Two parallel rails carry a pusher, whose side rollers have only 1 mm of play. Near the table's end the rails must be held at their distance by a cross member; 25 a year. It ends on two steel plates, 8 mm thick, bolted under the rails' upper flanges, with their facing edges 2,036 mm apart. Its top may not stand above the plates' upper faces. The pusher's tower passes on one side and a cover on the other, which leaves 83 mm between them. Allow for 2 kN of push or pull along the member.

Over two metres, the push decides the section, through buckling. A 30 x 8 flat would give way at about 0.6 kN. A 30 x 30 x 2 square tube has some 27,000 mm⁴ both ways and holds π² x 210,000 x 27,000 / 2,036² = 13 kN, with a mass of about 3.5 kg. Its own weight bends it by less than 1 mm.

The tube is sawn square to 2,036 mm and welded to the edges of the two end plates, flush with their tops. It has no holes, since the plates do the bolting and the bar comes off with them. At 30 mm wide it leaves room on both sides in the 83 mm passage.

CAD program (OpenSCAD, mm):

```openscad
// Tie bar.

$fn = 96;

TABLE_Y = 1098;
RAIL_W = 80;

eps = 0.01;

section = 30;
wall = 2;
length = 2 * (TABLE_Y - RAIL_W);

module rounded_square(size, r) {
    offset(r) square(size - 2 * r, center = true);
}

// A cold-formed hollow section to EN 10219.
module hollow(size, wall) {
    difference() {
        rounded_square(size, 2 * wall);
        rounded_square(size - 2 * wall, wall);
    }
}

rotate([90, 0, 0])
    linear_extrude(length, center = true)
        hollow(section, wall);
```
